The aircraft's flight board sits in a sealed nylon box, in a bay that floods when the aircraft lands in the sea. This part closes the box, yet the barometer inside must feel the outside air.

Datum: the middle of the box's open top. The rim measures 158 × 126 mm with 4 mm corners. It has eight pilot holes of 2.2 mm for 2.9 mm tapping screws: at the four corners (±75, ±59 mm) and at the middle of each side. Inside them runs a foam gasket, 4 mm wide and about 480 mm long. It pushes back with 0.02 MPa when squeezed to its working height.

Breathing is through a bought membrane, 21.5 mm across, stuck on from outside; its open middle is 12.5 mm. The box is opened for service. We build 60 a year.

A gasket seals only where it is squeezed evenly, so the lid has to stay flat between screws up to 75 mm apart. The foam pushes with 480 × 4 × 0.02 = 38 N in all. A 3 mm aluminium sheet barely notices that: its edge strip bows about 0.02 mm between screws.

The lid is a flat blank, laser-cut from 6061-T6 to the rim's outline, tumbled to take off the burrs and anodised against salt water. Nothing is bent or machined.

Eight 3.2 mm holes match the pilot holes. Those at the corners share their centres with the 4 mm corner radii, so 2.4 mm of metal is left all round. A single 12.5 mm hole in the middle opens to the membrane, which keeps a ring 4.5 mm wide to stick to. The middle is also furthest from the screws, so that ring stays clear of their heads.

CAD program (CadQuery, mm):

```python
"""Electronics lid. The barometer breathes through its vent, where a membrane keeps the sea out."""

import cadquery as cq

BOX = (136, 104, 56)
BOX_RIM = (11, 7)
LID_T = 3
BOX_VENT = (12.5, 21.5, 0.35)  # the hole in the lid, and the diameter and thickness of the membrane over it
RIM_SIZE = [size + 2 * BOX_RIM[0] for size in BOX[:2]]
LID_SCREWS = [(i * (RIM_SIZE[0] / 2 - 4), j * (RIM_SIZE[1] / 2 - 4)) for i in (-1, 0, 1) for j in (-1, 0, 1) if i or j]

lid = (
    cq.Workplane("XY")
    .rect(*RIM_SIZE)
    .extrude(LID_T)
    .edges("|Z")
    .fillet(4)
    .faces(">Z")
    .workplane(origin=(0, 0, LID_T))
    .hole(BOX_VENT[0])
    .faces(">Z")
    .workplane(origin=(0, 0, LID_T))
    .pushPoints(LID_SCREWS)
    .hole(2 * 1.6)
)

result = lid
```
